The rear of an indoor cart needs a cover that one person can remove, 400 a year, between corner covers 226.6 mm either side of centre and below a deck edge 285 mm above the floor; its face is to be flush with the covers' edges, 47 mm out from the frame wall. A safety scanner with its axis 11 mm out from that wall looks along it between heights 173 and 213. The frame offers two upright pegs, 4.76 mm wide, at ±215 mm, 28 to 34 mm out, with shoulders at height 37, and grip for quarter-turn latches (M16 with 14 mm flats, heads 6 mm high) at (±202, 193). The cover carries three 22 mm push buttons and a 360 mm light strip that shines into the scanner's gap.

The scanner's view divides the face in two, yet one sheet can still make it. I fold 1.9 mm 5052 aluminium with six bends: upper face, step in to the frame wall, step out again, lower face, and a lip at top and bottom. In the waist the sheet lies on the wall, so sheet and latch heads reach 7.9 mm, inside the scanner's axis at 11 mm.

The latches sit in the waist too, in holes with flats that stop them turning. Slots in the 26 mm bottom lip drop over the pegs with 1.5 mm of side play. The pegs carry the hatch while it is tilted shut, and it needs only two latches.

It is 450.8 mm wide, for a 1.2 mm seam at each side. The button holes are 22.3 mm, centred 248 mm up in the upper face. The light strip sticks under the upper step, with a 5.5 mm hole for its lead. At 400 a year, laser and press brake need no special tooling. Powder coat finishes it.

CAD program (CadQuery, mm):

```python
"""Rear hatch."""

import cadquery as cq

SKIN_T = 1.9
RIB_T = 4.76
SKIN_R = 2
SEAM_Y = 226
GAP = 0.6
SLOT_LOW = 173
SLOT_HIGH = 213
HATCH_LOW, HATCH_HIGH, HATCH_DEPTH, HATCH_LIP = 37, 282, 47, 14
BOTTOM_LIP = 26
PEG_OUT = 28
PEG_W = 6
PEG_PLAY = 0.4
PANEL_HOLE = 22.3  # IEC 60947-5-1 mounting hole
LATCH_Y = 202
LATCH_Z = 193
LATCH_FLATS = 14
END_STRIP = 360
STRIP_DEPTH = 13
STRIP_LEAD = 20
BUTTONS_Y, BUTTONS_Z = (-40, 0, 40), 248  # power, stop and resume, in the rear hatch
REST_Y = 215


def bends(body, corners):
    """The edges along x that pass through corners (y, z)."""
    return body.edges("|X").filter(
        lambda e: any(abs(e.Center().y - y) < 0.01 and abs(e.Center().z - z) < 0.01 for y, z in corners)
    )


# x along the hatch, y up from the floor, z out from the frame
INNER_Z = HATCH_DEPTH - SKIN_T
front = [
    (HATCH_HIGH, HATCH_DEPTH),
    (SLOT_HIGH, HATCH_DEPTH),
    (SLOT_HIGH, SKIN_T),
    (SLOT_LOW, SKIN_T),
    (SLOT_LOW, HATCH_DEPTH),
    (HATCH_LOW, HATCH_DEPTH),
]
back = [
    (HATCH_LOW + SKIN_T, INNER_Z),
    (SLOT_LOW - SKIN_T, INNER_Z),
    (SLOT_LOW - SKIN_T, 0),
    (SLOT_HIGH + SKIN_T, 0),
    (SLOT_HIGH + SKIN_T, INNER_Z),
    (HATCH_HIGH - SKIN_T, INNER_Z),
]

sheet = (
    cq.Workplane("YZ")
    .polyline(
        [(HATCH_HIGH, HATCH_DEPTH - HATCH_LIP)]
        + front
        + [(HATCH_LOW, HATCH_DEPTH - BOTTOM_LIP), (HATCH_LOW + SKIN_T, HATCH_DEPTH - BOTTOM_LIP)]
        + back
        + [(HATCH_HIGH - SKIN_T, HATCH_DEPTH - HATCH_LIP)]
    )
    .close()
    .extrude(SEAM_Y - GAP, both=True)
)
sheet = bends(sheet, front[2:4] + back[:2] + back[4:]).fillet(SKIN_R)
sheet = bends(sheet, front[:2] + front[4:] + back[2:4]).fillet(SKIN_R + SKIN_T)

latches = (
    cq.Workplane("XY")
    .pushPoints([(-LATCH_Y, LATCH_Z), (LATCH_Y, LATCH_Z)])
    .circle(16.3 / 2)
    .extrude(SKIN_T)
    .intersect(
        cq.Workplane("XY")
        .center(0, LATCH_Z)
        .rect(2 * SEAM_Y, LATCH_FLATS + 0.3)  # flats keep the latch from turning
        .extrude(SKIN_T)
    )
)
sheet = sheet.cut(latches)

# lead of the status strip
lead = (
    cq.Workplane("XZ", origin=(STRIP_LEAD - END_STRIP / 2, SLOT_HIGH, STRIP_DEPTH))
    .circle(2.75)
    .extrude(1.5 * SKIN_T, both=True)
)
sheet = sheet.cut(lead)

peg_slots = (
    cq.Workplane("XY", origin=(0, 0, PEG_OUT - PEG_PLAY))
    .pushPoints([(-REST_Y, HATCH_LOW), (REST_Y, HATCH_LOW)])
    .rect(RIB_T + 3, 2 * SKIN_T + 2)
    .extrude(PEG_W + 2 * PEG_PLAY)
)
sheet = sheet.cut(peg_slots)

buttons = (
    cq.Workplane("XY", origin=(0, 0, HATCH_DEPTH - SKIN_T))
    .pushPoints([(y, BUTTONS_Z) for y in BUTTONS_Y])
    .circle(PANEL_HOLE / 2)
    .extrude(SKIN_T)
)
result = sheet.cut(buttons)
```
